Each insulator of a 33 kV fuse cutout is a glass-epoxy rod with a fitting at either end. The fitting joins the rod to the cutout's steelwork.
- Rod: 35.9 mm in diameter, plain from end to end.
- Steelwork: a flat seat at the end face, with two M8 bolts 14 mm either side of the axis. They reach up to 12 mm into the fitting.
- No water may pass from the bolts to the end of the rod.
- Silicone is moulded over the outside, at least 3 mm thick within a 55 mm cuff.
- The insulator is 387 mm long, and at least 280 mm of rod must stay free between its two fittings.
- Worst load: a hook stick pulls 200 N at 0.55 m from the seat, a bending moment of 110 Nm.
- Rain and salt, −40 to +40 °C.
- 24,000 a year, all four in a cutout alike.

The fitting is a steel cup: a socket for the rod on one side, a solid floor for the bolts on the other. At 24,000 a year it pays to forge the cup and only finish it by turning, boring and tapping. Mild steel is soft enough to be crimped.

It is 49 mm in diameter, the most that leaves 3 mm of silicone inside the cuff, and 50 mm long, so 287 mm of rod stays free. The 36 mm bore slips over the rod and leaves a 6.5 mm wall to squeeze. It is 30 mm deep. Under 110 Nm the pressure on the rod peaks at about 6 × 110,000 / (35.9 × 30²) = 20 MPa.

The floor is 20 mm thick because the bolt holes must be blind. They are threaded for 14 mm, past the bolts' 12 mm, and drilled 16.5 mm deep. That leaves 3.5 mm, of which the drill's point takes about 2 mm. Both outer edges have a 1 mm chamfer, so no sharp corner sticks out into the silicone. Zinc covers all but bore and threads.

The model, in build123d:

```python
"""End fitting."""

from build123d import *

M8 = 8
FITTING_D, BOLT_PITCH = 49, 28
FITTING_L = 50
FITTING_FLOOR = 20
ROD_BORE = 36
TAP_DRILL, TAP_DEPTH, DRILL_DEPTH = 6.8, 14, 16.5
EDGE = 1
ON = (Align.CENTER, Align.CENTER, Align.MIN)
BOLT_PAIR = [Pos(side * BOLT_PITCH / 2, 0) for side in (-1, 1)]

with BuildPart() as fitting:
    Cylinder(FITTING_D / 2, FITTING_L, align=ON)
    chamfer(fitting.edges().filter_by(GeomType.CIRCLE), EDGE)
    with Locations((0, 0, FITTING_L)):
        Hole(ROD_BORE / 2, FITTING_L - FITTING_FLOOR)
    with Locations(*BOLT_PAIR):
        Hole(TAP_DRILL / 2, DRILL_DEPTH)
        Hole(M8 / 2, TAP_DEPTH)

result = fitting.part
```
